Design the base of a camera head that stands on a robot's column. Datum: head axis.

It sits on a flat plate 12 mm thick with a 25 mm cable hole. Three M4 × 40 screws come up through that plate on a 110 mm circle, pass your part, and enter the camera sleeve. The sleeve's threads are 12 mm deep and need at least 6 mm of engagement.

The sleeve stands on your part, 119 mm outside and 100 mm bore, and must be centred within about 0.1 mm. A clear tube, 127 mm outside with a 3 mm wall, stands round it on the same level; other parts centre the tube. The cap at the top of the head is 162 mm across, and the foot should match it.

The whole head weighs 3 kg and is dark blue, without paint that could chip. Indoor use, ten a year.

The screws fix the height. After 12 mm of plate, 28 mm is left for the foot and the thread, so the foot may be 16 to 22 mm high. I take 20, which gives 8 mm of engagement and keeps the screw off the bottom of its hole.

All the rest is round, so it is turned from blue acetal rod, which cuts cleanly, holds its size indoors and shows no bare edge when scratched. With 3 kg to carry, metal isn't needed.

The outside is 162 mm, to match the cap. One flat top face carries both the sleeve and the tube. A spigot 99.8 mm across and 4 mm high enters the sleeve's bore with 0.1 mm of clearance all round. It ends inside the screw circle, so the three 4.5 mm holes come out in the flat face beneath the sleeve's wall.

The 25 mm bore continues the cable hole. Both upper edges have a 1 mm chamfer.

The model, in FreeCAD:

```python
"""Head foot."""

import math
import FreeCAD as App
import Part
from FreeCAD import Vector

CLEAR = {3: 3.4, 4: 4.5, 5: 5.5, 6: 6.6, 8: 9}
LEAD_IN = 0.5
FOOT_D = 162
FOOT_H = 20
FOOT_SPIGOT = 4
HEAD_PCD, HEAD_HOLE, HEAD_PLAY = 110, 25, 0.2
SLEEVE_BORE = 100


def rims(part, z, radius):
    """The round edges about z at that height, of that radius."""
    return [
        e for e in part.Edges
        if isinstance(e.Curve, Part.Circle)
        and (e.Curve.Center - Vector(0, 0, z)).Length < 0.001
        and abs(e.Curve.Radius - radius) < 0.001
    ]


def polar(radius, angle):
    return radius * math.cos(math.radians(angle)), radius * math.sin(math.radians(angle))


HEAD_BOLTS = [polar(HEAD_PCD / 2, a) for a in (90, 210, 330)]

spigot, top = (SLEEVE_BORE - HEAD_PLAY) / 2, FOOT_H + FOOT_SPIGOT
foot = Part.makeCylinder(FOOT_D / 2, FOOT_H).fuse(Part.makeCylinder(spigot, top)).removeSplitter()
foot = foot.cut(Part.makeCylinder(HEAD_HOLE / 2, top + 2, Vector(0, 0, -1)))
foot = foot.makeChamfer(2 * LEAD_IN, rims(foot, FOOT_H, FOOT_D / 2) + rims(foot, top, spigot))
for x, y in HEAD_BOLTS:
    foot = foot.cut(Part.makeCylinder(CLEAR[4] / 2, top + 2, Vector(x, y, -1)))

result = foot
Part.show(result)
```
